The robot's depth camera looks forward from the front of its equipment box. Design the piece that it sits on. Once calibrated, the camera must keep its angle.

Datum is an upright mounting face, with the camera's seat as height zero. The face is 76 mm wide and reaches 25 mm down from the seat. It takes two M4 screws, 65 mm apart and 17 mm below the seat, put in from the front.

The camera is 90 mm wide, 25 deep and 25 high, and weighs 72 g. Its back is 5 mm in front of the face. A 1/4-20 thread, 8 mm deep, is in the middle of its underside, 17.5 mm from the face; the screw is 12.7 mm long and comes from below.

Someone will lean on the camera: allow 100 N down at its front edge. It's in plain view and gets rained on. One per robot, 100 robots in a year.

What matters is the angle between seat and mounting face, so I machine both from one block of 6061-T6. A fold in sheet would be cheaper, but would yield more under a leaning hand and vary with the bend. At 100 a year milling needs no tool of its own. The piece is tumbled and anodised.

The seat is a shelf 50 mm wide, 26 deep and 6.5 thick. With 100 N at the camera's front edge, 23 mm from the shelf's root, it sees 2.3 N m, or about 7 MPa. The thickness also suits the camera's screw, which goes 6.2 mm into the 8 mm thread. Its hole is 6.6 mm.

Behind the shelf a 7 mm deep back spans the full 76 mm. From its ends two legs, 11 mm wide, reach 25 mm down and carry the M4 holes. They stand outside the shelf, and the space between them leaves the camera's screw open from below. The inner corners have a 4.5 mm radius for the cutter.

The part in build123d (millimetres):

```python
"""Camera bracket."""

from build123d import *

CLEAR = {3: 3.4, 4: 4.5, 5: 5.5, 6: 6.6}
BOX_L = 484
CAMERA_X = 260
CAMERA_Z = 74
CAMERA_H = 25
PERCH_L, PERCH_W, PERCH_T, PERCH_BACK, PERCH_SPAN, PERCH_LEG, PERCH_H, PERCH_GAP = 26, 50, 6.5, 7, 76, 11, 25, 13
DOWN = (0, 0, -1)
UNDER = (Align.CENTER, Align.CENTER, Align.MAX)
FLIP = Rot(180, 0, 0)


def facing(point, z, x=None):
    return Plane(point, x_dir=x, z_dir=z).location


def grid(place, across, along):
    """The corners of a rectangle; a side of 0 leaves two."""
    return [place * Pos(x, y) for x in sorted({-across / 2, across / 2}) for y in sorted({-along / 2, along / 2})]


def within(frames, places):
    return [frame * place for frame in frames for place in places]


def lifted(places, height):
    return within(places, [Pos(0, 0, height)])


PERCH = Pos(BOX_L / 2 + PERCH_GAP, 0, CAMERA_Z - CAMERA_H / 2)
PERCH_SCREWS = grid(facing((PERCH_BACK, 0, 8 - PERCH_H), (1, 0, 0), (0, 1, 0)), PERCH_SPAN - PERCH_LEG, 0)
CAMERA_SCREW = Pos(CAMERA_X - PERCH.position.X + CAMERA_H / 2, 0, -PERCH_T) * FLIP


def pierce(places, d, depth, start=0):
    """Holes along -z of each place, from start to start + depth under it."""
    with Locations(*lifted(places, -start)):
        Cylinder(d / 2, depth, align=UNDER, mode=Mode.SUBTRACT)


def perch_shelf():
    with BuildSketch() as shelf:
        Rectangle(PERCH_BACK, PERCH_SPAN, align=(Align.MIN, Align.CENTER))
        Rectangle(PERCH_L, PERCH_W, align=(Align.MIN, Align.CENTER))
        fillet([v for v in shelf.vertices() if v.X == PERCH_BACK and abs(v.Y) == PERCH_W / 2], 4.5)
    return shelf.sketch


with BuildPart() as bracket:
    extrude(perch_shelf(), PERCH_T, dir=DOWN)
    with Locations(*grid(Pos(PERCH_BACK / 2, 0), 0, PERCH_SPAN - PERCH_LEG)):
        Box(PERCH_BACK, PERCH_LEG, PERCH_H, align=UNDER)
    pierce(PERCH_SCREWS, CLEAR[4], PERCH_BACK)
    pierce([CAMERA_SCREW], CLEAR[6], PERCH_T)

result = bracket.part
```
